At the tail of a carrier's welded frame, the two side walls need tying together above the battery. Heights are from the floor, widths from the mid-plane.

- The walls' inner faces are at 232 mm each side; the walls are 8 mm thick.
- A castor pad is welded to each wall. Its top is at 130 mm, and it reaches inward to 205 mm.
- A cross bar lies above, its underside at 199.5 mm.
- The battery, 300 mm wide with its top at 143 mm, is drawn out lengthwise underneath.
- Battery and lamp leads of 4 to 7 mm pass through lengthwise, between 72 and 132 mm off centre and 165 to 183 mm up.

Each castor pushes up with as much as 4.3 kN. As it swivels, that force moves out to 71 mm beyond the wall's middle and tries to twist the wall. Quantity: 200 a year.

The twist is 4.3 kN x 71 mm = 305 N m at each wall, and a deep plate across the frame resists it best. The room from pad to cross bar is 69.5 mm, and all of it is used.

The part is one flat piece of 8 mm S355, laser-cut and welded between the walls, with a foot on each castor pad. Its lower edge is cut up to 150 mm, which leaves the battery 7 mm. The corners of that cut have a 30 mm radius, so the stress runs smoothly into the feet.

The leads pass two windows of 92 x 32 mm, centred 94 mm off the middle. They leave a strip of 8 mm below and 9.5 mm above, about 41 mm apart. These carry the twist as a pair: 305,000 / 41 = 7.4 kN in each, or 117 MPa in the thinner one. That is a third of the steel's yield, but when only one castor swings out, shear bends the strips too: to be tested.

The model, in CadQuery:

```python
"""Tail arch. Stands on both rear castor pads, and keeps the side walls from twisting. Drawn flat: x runs across from the mid-plane, y up from the floor."""

import cadquery as cq

SIDES = (1, -1)  # left, right
SKIRT_WALL = 3.5
SKIRT_DECK = 150
SKIRT_TOP = 214
DISH_DEEP = 3
SKIRT_SCREWS = [(271, -192, SKIRT_DECK), (314, 560, SKIRT_TOP - DISH_DEEP)]
PLATE = 8  # thickness of the arch, the side walls and the cross bar
WALL_X = 240
NOTCH_R = 30
DECK_WINDOWS = [(76, 142, 0, 120), (48, 140, 454, 486)]  # for cables
ARCH_HALF = 192
ARCH_Z = 150
ARCH_WINDOW_Z = 174
CORNER_R = 6  # free corners of plates
REAR_CASTOR_H = 115
ARM_T = 15

TAIL_BAR_Z = SKIRT_SCREWS[1][2] - SKIRT_WALL - PLATE

inner, foot, (x0, x1, y0, y1) = WALL_X - PLATE, REAR_CASTOR_H + ARM_T, DECK_WINDOWS[1]

notch = (
    cq.Workplane("XY")
    .box(2 * ARCH_HALF, ARCH_Z, PLATE, centered=(True, False, False))
    .edges("|Z")
    .fillet(NOTCH_R)
)
windows = (  # windows for the leads
    cq.Workplane("XY")
    .pushPoints([(side * (x0 + x1) / 2, ARCH_WINDOW_Z) for side in SIDES])
    .box(x1 - x0, y1 - y0, PLATE, centered=(True, True, False))
    .edges("|Z")
    .fillet(2 * CORNER_R)
)
arch = (
    cq.Workplane("XY", origin=(0, foot, 0))
    .box(2 * inner, TAIL_BAR_Z - foot, PLATE, centered=(True, False, False))
    .cut(notch)
    .cut(windows)
)

result = arch
```
